A driverless truck's wheel is overhung on this shaft, which a bevel gear turns inside an oil-filled housing. All distances run from the wheel's middle plane. The hub has a 50 mm centring bore, a mounting face at 5 mm and five holes for M10 on a 76 mm circle. A lip seal for 45 mm lies at 22 to 29 mm. A tapered bearing of 35 mm bore starts at 30.75 mm. The gear, with 32 mm bore and two opposite keyways 10 mm wide, sits from 49 to 89 mm, and an M30 x 1.5 nut, 12 mm high, clamps it. A second tapered bearing, 25 mm bore and 16.25 mm wide, starts at 104 mm, behind a 2 mm washer. The wheel may bear 11.4 kN; torque peaks at 320 N m, both ways. Production is 200 a year.

The diameters step down from the wheel, so that seal, bearings, gear and nut all go on from one end. The first bearing's taper puts its point of support about 46 mm from the wheel's middle, where 11.4 kN gives 0.52 kN m, or 125 MPa in 35 mm. The shaft is weaker just behind it, at the key slots: 0.48 kN m bends it there with about 230 MPa. The bending reverses at every turn, so I use heat-treated 42CrMo4.

A 98 mm flange, 12 mm thick, takes the five M10 threads. A 49.95 mm spigot centres the hub.

Two key slots, 36 mm long, share the peak torque. Each key then carries 10 kN and presses the gear with about 130 MPa; a single one would press with twice that.

The shaft is turned from a billet, threaded, keyed and tapped. Only the seats for seal and bearings are ground. A 27.5 mm neck before the thread lets the nut clamp the gear and not a shoulder.

The nut also clamps the first bearing. This is a 30207, 18.25 mm wide over all, but its inner ring has only 17 mm: with a shoulder at 30.75 mm, the gear would stop on the step at 48.5 mm, and the ring would keep 0.75 mm of play. So a 42 mm collar runs from 30.75 to 32 mm. The gear presses the ring against it, and stays 0.5 mm clear of the step. Cracks could start in sharp inner corners at the ends of the 35 mm seat, so both have radii of 0.4 mm. A radius of 1 mm would hold the ring off the collar, because on that side the corner of its bore is broken by only about 0.6 mm.

The part in CadQuery (millimetres):

```python
"""Wheel axle. Two keys bear the motor's 320 N m peak."""

import cadquery as cq

SIDES = (-1, 1)
WHEEL_PCD = 76
CROWN_X = 49
CROWN_HUB = 40
END_BEARING_X = 104
AXLE_BEARING_X = CROWN_X - 18.25
AXLE_RING_X = CROWN_X - 17  # the bearing's inner ring is narrower than the whole
AXLE_COLLAR_D, SEAT_R = 42, 0.4  # the collar that the ring is clamped against; radius of the seat's inner corners

K5 = 0.012
AXLE_KEY, AXLE_KEY_FLOOR, CROWN_BORE, AXLE_NUT_X = (10, 36, CROWN_X + CROWN_HUB / 2), 11, 32, CROWN_X + CROWN_HUB
AXLE_SEATS = [(45, 17, AXLE_BEARING_X), (35 + K5, AXLE_RING_X, CROWN_X - 0.5), (25 + K5, END_BEARING_X - 2, END_BEARING_X + 16)]  # seal, bearing, bearing: diameter, from, to


def axle_blank():
    """The turned axle, revolved about z from its half profile (radius, z)."""
    (lip, flange, lip_to), (near, near_from, near_to), (far, far_from, far_to) = AXLE_SEATS
    nut, crown = AXLE_NUT_X, CROWN_BORE - 0.02
    return (
        cq.Workplane("XZ")
        .moveTo(0, -5)
        # wheel spigot and flange
        .lineTo(49.95 / 2 - 1, -5)
        .lineTo(49.95 / 2, -4)
        .lineTo(49.95 / 2, 5)
        .lineTo(98 / 2, 5)
        .lineTo(98 / 2, flange - 1)
        .lineTo(98 / 2 - 1, flange)
        # seal seat and collar
        .lineTo(lip / 2, flange)
        .lineTo(lip / 2, lip_to - 1)
        .lineTo(lip / 2 - 1, lip_to)
        .lineTo(AXLE_COLLAR_D / 2, lip_to)
        .lineTo(AXLE_COLLAR_D / 2, near_from)
        # near bearing seat
        .lineTo(near / 2 + SEAT_R, near_from)
        .tangentArcPoint((-SEAT_R, SEAT_R))
        .lineTo(near / 2, near_to - 0.5)
        .lineTo(near / 2 - 0.5, near_to)
        # crown seat
        .lineTo(crown / 2 + SEAT_R, near_to)
        .tangentArcPoint((-SEAT_R, SEAT_R))
        .lineTo(crown / 2, nut - 1)
        # undercut and nut thread
        .lineTo(27.5 / 2, nut - 1)
        .lineTo(27.5 / 2, nut + 2)
        .lineTo(30 / 2, nut + 2)
        .lineTo(30 / 2, far_from - 1.25)
        .lineTo(27.5 / 2, far_from)
        # far bearing seat
        .lineTo(far / 2, far_from)
        .lineTo(far / 2, far_to - 1)
        .lineTo(far / 2 - 1, far_to)
        .lineTo(0, far_to)
        .close()
        .revolve(360, (0, 0), (0, 1))
    )


wheel_holes = (
    cq.Workplane("XY", origin=(0, 0, 4.4))
    .polarArray(WHEEL_PCD / 2, 0, 360, 5)
    .circle(10 / 2)
    .extrude(12.6)
)
part = axle_blank().cut(wheel_holes)

for s in SIDES:
    keyway = (
        cq.Workplane("YZ", origin=(s * AXLE_KEY_FLOOR, 0, AXLE_KEY[2]))
        .slot2D(AXLE_KEY[1], AXLE_KEY[0], 90)
        .extrude(s * (20 - AXLE_KEY_FLOOR))
    )
    part = part.cut(keyway)

result = part
```
